- Last gear and output shaft of a mini servo; turns ±60°, greased, with 0.294 N m at stall.
- Datum: foot of the shaft, z up.
- Bearings: Ø3.34 bore, z −0.05 (floor) to 3.1; Ø5.99 bore, z 9.8 (thrust face, Ø7.8) to 11.95.
- Driven 2.5:1 by a glass-filled PBT pinion 7.14 mm away: 8 teeth, module 0.51, 22.5°, tip Ø5.18, z 5.6–9.7.
- Another wheel on the pinion's axis, Ø10.76, fills z 3.35–5.6.
- Fixed stops hang down to z 9.8, roof at z 10.85; their faces lie 105° either side of neutral. Contact wanted at ±90°.
- Potentiometer shaft from below: Ø1.5, 1.15 across its flat, to z 3.7. No free play, and no horn push or pull passed on.
- Horn above z 12.2: 46 serrations on 5.9 mm, M2.5 screw.
- 200,000 a year.

Stall puts 58 N on the teeth, so the wheel takes nearly all the height its pinion offers: 20 teeth, 3.9 mm wide. Acetal pairs well with PBT, but the glass fibres in the pinion can wear the unfilled teeth even under grease, so their wear is still to be tested. Estimated root stress is 63 MPa against about 68, thin and still to be tested.

Wheel, shaft and serrations are one injection moulding, so no joint carries the torque. The wheel is cored 2 mm deep from below, round its hub, to even out the thickness. The M2.5 thread is tapped afterwards.

The lower journal is 3.25 mm, which passes the neighbouring wheel by 0.14 mm. The flatted socket inside it has four small ribs at its far end. They remove the play from the potentiometer's shaft, yet should slip at about 10 N when the horn is pushed or pulled.

A lug 30° wide stands 0.95 mm above the wheel and meets the stops at ±90°.

The model, in build123d:

```python
"""Output gear. Origin: the foot of the stem."""

import math
from collections import namedtuple
from build123d import *

LEAD_IN = 0.2
DECK_TOP = 17.85
HOOD_PAD_TOP = 20.15
Stage = namedtuple("Stage", "pinion wheel module angle shift addendum thicker rounds gap face")
STAGES = [Stage(7, 34, 0.3, 25, 0.35, 1.2, 0.3, (0.35, 0.35), 0.075, 1.1),
          Stage(13, 52, 0.2, 20, 0.4, 1.4, 0.25, (0.35, 0.35), 0.05, 1.7),
          Stage(8, 32, 0.325, 25, 0.45, 1.4, 0.55, (0.3, 0.55), 0.07, 2.25),
          Stage(8, 20, 0.51, 22.5, 0.39, 1.08, -0.05, (0.45, 0.52), 0.1, 3.9)]
BACKLASH = 0.04  # off the wheels' teeth
CENTRES = [stage.module * (stage.pinion + stage.wheel) / 2 for stage in STAGES]
AXIAL_PLAY = 0.05
WHEEL_GAP = 0.2
WEB_DEPTHS = (0.35, 0.85, 0.45)
SECOND_Z = HOOD_PAD_TOP + AXIAL_PLAY - WEB_DEPTHS[1]
THIRD_Z = SECOND_Z + STAGES[1].face + WHEEL_GAP
WHEEL_Z = THIRD_Z + STAGES[2].face + WHEEL_GAP
WHEEL_TOP = WHEEL_Z + STAGES[3].face
OUTPUT_Z = DECK_TOP + AXIAL_PLAY
PIN_CHAMFER = 0.1
SPLINE_D, SPLINE_ROOT_D, SPLINE_TEETH, SPLINE_LAND = 5.9, 5.55, 46, 0.08  # horn face: 46 serrations on 5.9 mm
SPLINE_FROM = 30.1
SPLINE_TOP = 33.9
SPLINE_CHAMFER = 0.5
HORN_THREAD, HORN_PITCH, HORN_THREAD_L, HORN_HOLE_L, HORN_SINK_D = 2.5, 0.45, 5, 7.4, 2.8  # M2.5 for the horn screw
STEM_D, WHEEL_HUB_D, WHEEL_RIM, WHEEL_CORE = 3.25, 4.2, 1.3, 2  # the stem is the lower journal
SOCKET_L, SOCKET_PLAY = 4, 0.1  # for the potentiometer's shaft
CRUSH_R, CRUSH_L, CRUSH_SPREAD, CRUSH = 0.2, 1.6, 0.7, 0.03
LUG_ANGLE, LUG_H, LUG_GAP = 30, 0.95, 0.15
COLLAR_R = 3.9
POT_SHAFT_D = 1.5
POT_FLAT = 1.15
UP = (Align.CENTER, Align.CENTER, Align.MIN)
DOWN = (Align.CENTER, Align.CENTER, Align.MAX)


def polar(radius, angle):
    return radius * math.cos(angle), radius * math.sin(angle)


def wheel_tip(k):
    stage = STAGES[k]
    return stage.module * (stage.wheel / 2 + 1 - stage.shift)


def wheel_root(k):
    stage = STAGES[k]
    return CENTRES[k] - pinion_tip(k) - stage.gap


def pinion_tip(k):
    stage = STAGES[k]
    return stage.module * (stage.pinion / 2 + stage.addendum)


def involute_outline(stage, teeth, thicker, root, tip, root_round, phase):
    """A spur gear's section. The flanks run radially inside the base circle, and blend into the root. With phase 0 a tooth lies on +X, with 0.5 a gap."""
    alpha, pitch, blend = math.radians(stage.angle), 2 * math.pi / teeth, root_round * stage.module
    base, reach = stage.module * teeth / 2 * math.cos(alpha), root + blend
    foot = (math.pi / 2 + thicker) / teeth + math.tan(alpha) - alpha

    def flank(roll):
        """Radius and angle from the tooth's middle, that far along the base circle's tangent."""
        return math.hypot(base, roll), foot - roll / base + math.atan(roll / base)

    first, last = max(math.sqrt(max(reach ** 2 - base ** 2, 0)) - blend, 0), math.sqrt(tip ** 2 - base ** 2)
    points = [flank(first + (last - first) * share) for share in (0, 0.35, 0.6, 0.8, 1)]
    if first:
        start, end = points[0], (root, foot - first / base + math.atan((first + blend) / base))
    else:
        start, end = (math.sqrt(reach ** 2 - blend ** 2), foot), (root, foot + math.asin(blend / reach))
    with BuildSketch() as section:
        with BuildLine():
            for k in range(teeth):
                mid = (k + phase) * pitch
                for side in (-1, 1):
                    low, bottom, *curve = [polar(r, mid + side * turn) for r, turn in (start, end, *points)]
                    ThreePointArc(*curve[:3])
                    ThreePointArc(*curve[2:])
                    RadiusArc(low, bottom, side * blend)
                    if not first:
                        Line(low, curve[0])
                Line(*[polar(tip, mid + side * points[-1][1]) for side in (-1, 1)])
                Line(polar(root, mid + end[1]), polar(root, mid + pitch - end[1]))
        make_face()
    return section.sketch


def wheel_outline(k):
    stage = STAGES[k]
    return involute_outline(stage, stage.wheel, -stage.thicker - BACKLASH / stage.module, wheel_root(k), wheel_tip(k), stage.rounds[1], 0)


def sector(plane, inner, outer, start, sweep):
    with BuildSketch(plane) as face:
        with BuildLine():
            a, b = CenterArc((0, 0), inner, start, sweep), CenterArc((0, 0), outer, start, sweep)
            Line(a @ 0, b @ 0)
            Line(a @ 1, b @ 1)
        make_face()
    return face.sketch


def flatted_outline(plane, diameter, across):
    with BuildSketch(plane) as face:
        Circle(diameter / 2)
        with Locations((across - diameter / 2, 0)):
            Rectangle(diameter, diameter, align=(Align.MIN, Align.CENTER), mode=Mode.SUBTRACT)
    return face.sketch


def level(z, origin_z, x=0):
    """A level plane at height z of the case, in a piece whose origin lies at origin_z."""
    return Plane(origin=(x, 0, z - origin_z))


z0 = OUTPUT_Z
with BuildPart() as gear:
    # serrated shaft with a chamfered tip
    pitch, land = 2 * math.pi / SPLINE_TEETH, SPLINE_LAND / SPLINE_D
    with BuildSketch(level(SPLINE_FROM, z0)):
        Polygon(*[polar(d / 2, k * pitch + turn) for k in range(SPLINE_TEETH)
                  for d, turn in ((SPLINE_D, -land), (SPLINE_D, land), (SPLINE_ROOT_D, pitch / 2))], align=None)
    extrude(amount=SPLINE_TOP - SPLINE_FROM)
    with Locations((0, 0, SPLINE_TOP - z0)):
        Cone(SPLINE_D / 2 - SPLINE_CHAMFER + 4, SPLINE_D / 2 - SPLINE_CHAMFER, 4, align=DOWN, mode=Mode.INTERSECT)
    with Locations((0, 0, WHEEL_TOP - z0)):
        Cylinder(SPLINE_D / 2 + 0.005, SPLINE_FROM - WHEEL_TOP, align=UP)

    # wheel, cored from below, with its stop lug and stem
    extrude(Pos(Z=WHEEL_Z - z0) * wheel_outline(3), STAGES[3].face, dir=(0, 0, 1))
    extrude(sector(level(WHEEL_Z, z0), COLLAR_R + LUG_GAP, wheel_tip(3) + 0.005, -LUG_ANGLE / 2, LUG_ANGLE), STAGES[3].face + LUG_H, dir=(0, 0, 1))
    with BuildSketch(level(WHEEL_Z, z0)):
        Circle(wheel_root(3) - WHEEL_RIM)
        Circle(WHEEL_HUB_D / 2, mode=Mode.SUBTRACT)
    extrude(amount=WHEEL_CORE, taper=3, mode=Mode.SUBTRACT)
    Cylinder(STEM_D / 2, WHEEL_Z - z0, align=UP)
    chamfer(gear.edges().group_by(Axis.Z)[0], PIN_CHAMFER)

    # flatted socket for the potentiometer's shaft, with crush ribs at its far end
    socket = flatted_outline(Plane.XY, POT_SHAFT_D + SOCKET_PLAY, POT_FLAT + SOCKET_PLAY)
    extrude(socket, SOCKET_L - CRUSH_L, mode=Mode.SUBTRACT)
    with BuildSketch():
        add(socket)
        with PolarLocations(POT_SHAFT_D / 2 - CRUSH + CRUSH_R, 2, 125, 220):
            Circle(CRUSH_R, mode=Mode.SUBTRACT)
        with Locations((POT_FLAT - POT_SHAFT_D / 2 - CRUSH + CRUSH_R, 0)):
            with GridLocations(0, CRUSH_SPREAD, 1, 2):
                Circle(CRUSH_R, mode=Mode.SUBTRACT)
    extrude(amount=SOCKET_L, mode=Mode.SUBTRACT)
    Cone(POT_SHAFT_D / 2 + LEAD_IN, POT_FLAT - POT_SHAFT_D / 2 - 0.1, 0.8, align=UP, mode=Mode.SUBTRACT)

    # tapped hole for the horn screw
    with Locations((0, 0, SPLINE_TOP - z0)):
        Cylinder((HORN_THREAD - HORN_PITCH) / 2, HORN_HOLE_L, align=DOWN, mode=Mode.SUBTRACT)
        CounterSinkHole(HORN_THREAD / 2, HORN_SINK_D / 2, HORN_THREAD_L, 90)

result = gear.part
```
